- The middle joint of a knee-type lift: arms, a pull rod and two tie links all meet on this shaft.
- Places are measured from its middle, along the axis, and are alike on both sides.
- Pull rod: bushes of 28.06 mm bore from 0 to 20 mm; 20 kN in all.
- Arms: the same bushes, from 21 to 41 mm with 3.8 kN and from 42 to 62 mm with 2.3 kN, against the rod's pull.
- Tie links: 8 mm plates with 16 mm holes, from 63 to 71 mm; 3.9 kN each, also against the pull.
- This load comes when a full load is lifted from the lowest position. The joint swings, in dry bushes.
- The shaft is pushed through the bushes from one side; links go on afterwards and must not come off.
- 40,000 a year; half of them serve a second knee, which has no pull rod.

With the rod pulling in the middle and the links holding at the ends, this shaft is a beam. At mid-length the moment is 2.3 × 52 + 3.8 × 31 + 3.9 × 67 - 10 × 10 = 399 N m. On 28 mm that gives 185 MPa, repeated at every lift from the bottom. I use 42CrMo4 hardened right through to 50 HRC, which gives strength in the core and a hard face for the dry bushes.

The form is a plain turned part, ground to 27.97 mm for the bushes. At 63 mm it steps down to 16 mm, so each link has a shoulder to run against. There the links' 3.9 kN bends it to only about 39 MPa.

Just outside each link a groove takes a retaining clip, with 0.2 mm of play. A short cone before each shoulder leads the shaft through the row of bushes. Both ends are alike, so it fits either way round.

CAD program (build123d, mm):

```python
"""Knee shaft."""

from math import atan2, cos, tan
from build123d import *

KNEE_D = 28
TIE_Y = 63
TIE_T = 8
TIE_EYE = 16
JOURNAL_FIT = 0.03  # the lift's shafts are ground to the middle of f7, for ISO 3547 bushes in H7 seats
KNEE_JOURNAL = KNEE_D - JOURNAL_FIT


def contour(corners, inset=0):
    """Lines and arcs through corners (u, v, radius), set in all round by inset."""
    points = [Vector(c[0], c[1]) for c in corners]
    hand = 1 if sum(a.cross(b).Z for a, b in zip(points, points[1:] + points[:1])) > 0 else -1
    bends = []
    for k, corner in enumerate(corners):
        before, after = (points[k] - points[k - 1]).normalized(), (points[(k + 1) % len(points)] - points[k]).normalized()
        turn = atan2(before.cross(after).Z, before.dot(after)) * hand
        inward = Vector(0, 0, hand).cross(before + after).normalized()
        at = points[k] + inward * (inset / cos(turn / 2))
        way = 1 if turn > 0 else -1
        radius = max(corner[2] - way * inset, 0.5) if len(corner) > 2 and corner[2] else 0
        run = radius * tan(abs(turn) / 2)
        bends.append((at - before * run, at + inward * (way * radius * (1 / cos(turn / 2) - 1)), at + after * run, radius))
    edges = []
    for k, (start, middle, end, radius) in enumerate(bends):
        edges.append(Edge.make_line(bends[k - 1][2], start))
        if radius:
            edges.append(Edge.make_three_point_arc(start, middle, end))
    return edges


def outline(corners, inset=0):
    return Face(Wire(contour(corners, inset)))


def flipped(corners, u=1, v=1):
    return [(u * c[0], v * c[1], *c[2:]) for c in corners]


def turned(profile, at=(0, 0)):
    """A profile (radius, z, corner radius) revolved about an upright axis."""
    with BuildPart() as feature:
        revolve(Plane.XZ.location * outline(profile), Axis.Z)
    return feature.part.moved(Location((*at, 0))) if any(at) else feature.part


KNEE_GROOVE, KNEE_END, KNEE_CONE = TIE_Y + TIE_T + 0.2, TIE_Y + TIE_T + 5, (1.2, 2)

r = TIE_EYE / 2 - 0.02
half = [(KNEE_JOURNAL / 2, TIE_Y - KNEE_CONE[1]), (KNEE_JOURNAL / 2 - KNEE_CONE[0], TIE_Y), (r, TIE_Y), (r, KNEE_GROOVE), (6, KNEE_GROOVE), (6, KNEE_GROOVE + 1.35), (r, KNEE_GROOVE + 1.35),
        (r, KNEE_END - 1), (r - 1, KNEE_END), (0, KNEE_END)]  # DIN 6799 grooves

result = turned(half + flipped(half, v=-1)[::-1])
```
